This leg carries a drive motor of a toy robot and connects it electrically. Datum: the bottom of a 1.7 mm notch in the rim of a 1.6 mm horizontal circuit board, at its underside. The board has tinned lands on both faces; 7 mm inboard is free.

**Motor.** Its front-face centre is 23.1 mm outboard and 13.5 mm down. The axis leans 30° from plumb, shaft down and outward, tip on the floor 27.7 mm outboard. A flat of the can, 13.3 mm wide, lies on the leg. A 2.5 mm cable tie round both, 6.8 mm up the axis from the front face, holds it there. Centred 22.4 mm up the axis from the front face, a nylon terminal block (7.8 across, 3.6 along, 1.5 proud) carries a 0.15 x 1.6 mm tab on each side.

**Wiring.** The user plugs two leads, 2.54 mm apart, from above along the motor's axis.

**Load.** 27 N upward at the tip, of which 23 N runs along the shaft. The floor is 23 mm below datum; only the shaft may touch it.

Left and right should be identical. 10,000 a year, indoor.

Since the leg must hold the motor and conduct, it is a 1.6 mm FR4 board, etched, drilled and routed. Being flat, it serves either side.

The motor's height must not depend on friction. A window of 8.3 x 3.7 mm takes the terminal block and its tabs, and the block bears on the upper edge, with 4 mm of board above it. The window's corners are relieved, so the router's radius does not hold the block off.

The seat widens from 12 mm at the foot to 14.8 mm at the knee, which backs nearly all of the can's flat. The foot ends 1 mm above the floor.

Two 1.0 mm holes for a header are centred 26.1 mm up the axis and 7.9 mm inward.

A 1.7 mm slot grips the body over 6.2 mm, lower edge on the underside. If the upper jaw took the 27 N load without help from solder, it would see about 250 MPa, against some 350 MPa for the laminate.

CAD program (CadQuery, mm):

```python
"""Middle leg, drawn flat: x runs outboard, y up.

The origin is at the slot's open end, level with the circuit board's underside and 6.2 mm inboard of the datum.
MOTOR_X and LEFT_ROOTS count from the robot's middle.
"""

import math
import cadquery as cq

PITCH = 2.54
BOARD_T = 1.6
RIDE = 23  # the body's underside above the floor
FOOT_LIFT = 1  # the feet clear the floor by more than legs and motors scatter, so that both shafts bear on it
ROUT_R = 0.5  # inside corners that the router leaves
LEFT_ROOTS = {"front": ((12.2, -24.5), -24), "middle": ((26, 0), 0), "rear": ((12.7, 36.2), 49.5)}  # place and sweep
SLOT_W, SLOT_LEAD_IN = BOARD_T + 0.1, 0.3
MIDDLE_GRIP = 6.2
SLOT_PAST = 0.8  # slot and notch bottom on their round corners
HIP_R, HIP_Y, THIGH_RISE = 4.7, -0.6, 17
CROTCH_R = 2
TOE_R = 2
SEAT_IN, SEAT_OUT, SEAT_FOOT_W, SEAT_KNEE_R = 7.6, 7.2, 12, 3  # middle leg: edges from the motor's axis
WINDOW_PLAY, RELIEF_IN = 0.1, 0.3  # round the motor's terminal block; the corners are relieved for it
TILT, MOTOR_X = 30, 55.3  # the end cap clears the body's rim by 0.5
BLOCK_W = 7.8
BLOCK_L = 3.6
BLOCK_Z = -22.4
SHAFT_D = 2
SHAFT_OUT = 10.5
SHAFT_CHAMFER = 0.2
BRUSH_T = 0.15
WINDOW_W, WINDOW_H = BLOCK_W + 2 * (BRUSH_T + WINDOW_PLAY), BLOCK_L + WINDOW_PLAY
MOTOR_Z = SHAFT_OUT * math.cos(math.radians(TILT)) + (SHAFT_D / 2 - SHAFT_CHAMFER) * math.sin(math.radians(TILT))
HEADER_UP = 26.1
HEADER_IN = 7.9
PIN_HOLE = 1


def polar(length, degrees):
    return cq.Vector(length * math.cos(math.radians(degrees)), length * math.sin(math.radians(degrees)))


def meet(p, p_degrees, q, q_degrees):
    """Where the line through p crosses the line through q."""
    u, v = polar(1, p_degrees), polar(1, q_degrees)
    return cq.Vector(p) + u * ((cq.Vector(q) - cq.Vector(p)).cross(v).z / u.cross(v).z)


def row(centre, count, degrees=0, pitch=PITCH):
    return [cq.Vector(centre) + polar((k - (count - 1) / 2) * pitch, degrees) for k in range(count)]


def round_corners(body, spots, radius):
    middles = [cq.Vector(spot) + cq.Vector(0, 0, BOARD_T / 2) for spot in spots]
    edges = [body.edges(cq.selectors.NearestToPointSelector(m.toTuple())).val() for m in middles]
    return body.newObject(edges).fillet(radius)


HIP = cq.Vector(HIP_R, HIP_Y)


def toe(on, lean):
    """The inner corner of a foot, on the shin's edge through a point."""
    rounding = TOE_R * (math.cos(math.radians(lean)) + math.sin(math.radians(lean)) - 1)
    return meet(on, 90 + lean, (0, FOOT_LIFT - RIDE - rounding), 0)


def leg_blank(back_rise, knee, knee_r, heel, tip, crotch, grip):
    """A bent band from the round hip to the foot, slotted for the body."""
    back, belly = HIP + polar(HIP_R, 90 + back_rise), HIP + polar(HIP_R, THIGH_RISE - 90)
    blank = (
        cq.Workplane("XY")
        .polyline([belly, crotch, tip, heel, knee, back])
        .threePointArc(HIP - cq.Vector(HIP_R, 0), belly)
        .close()
        .extrude(BOARD_T)
    )
    blank = round_corners(blank, [knee], knee_r)
    blank = round_corners(blank, [crotch], CROTCH_R)
    blank = round_corners(blank, [tip, heel], TOE_R)
    slot = (
        cq.Workplane("XY")
        .box(2 * grip, SLOT_W, BOARD_T, centered=False)
        .edges("|Z")
        .fillet(ROUT_R)
        .translate((SLOT_PAST - grip, 0, 0))
    )
    return round_corners(blank.cut(slot), [(0, 0), (0, SLOT_W)], SLOT_LEAD_IN)


def seat(outward, up):
    """A point of the middle leg, across and along the motor's axis from its front face."""
    front = cq.Vector(MOTOR_X - LEFT_ROOTS["middle"][0][0], MOTOR_Z - RIDE)
    return front + polar(outward, TILT) + polar(up, 90 + TILT)


SEAT_TIP = toe(seat(-SEAT_IN, 0), TILT)
SEAT_HEEL = SEAT_TIP + polar(SEAT_FOOT_W, TILT)
SEAT_KNEE = meet(HIP + polar(HIP_R, 90 + TILT), TILT, seat(SEAT_OUT, 0), 90 + TILT)
HEADER_HOLES = row(seat(-HEADER_IN, HEADER_UP), 2, TILT)

crotch = meet(HIP + polar(HIP_R, THIGH_RISE - 90), THIGH_RISE, SEAT_TIP, 90 + TILT)
leg = leg_blank(TILT, SEAT_KNEE, SEAT_KNEE_R, SEAT_HEEL, SEAT_TIP, crotch, MIDDLE_GRIP)

# the window's upper edge is the shoulder that the motor's terminal block bears on
window_centre = seat(0, -BLOCK_Z - WINDOW_PLAY / 2)
window = (
    cq.Workplane(cq.Plane(origin=window_centre.toTuple(), xDir=polar(1, TILT).toTuple(), normal=(0, 0, 1)))
    .rect(WINDOW_W, WINDOW_H)
    .extrude(BOARD_T)
    .rarray(WINDOW_W - 2 * RELIEF_IN, WINDOW_H - 2 * RELIEF_IN, 2, 2)
    .circle(ROUT_R)
    .extrude(BOARD_T)
)

result = (
    leg.cut(window)
    .faces(">Z")
    .workplane(origin=(0, 0, BOARD_T))
    .pushPoints([hole.toTuple()[:2] for hole in HEADER_HOLES])
    .hole(PIN_HOLE)
)
```
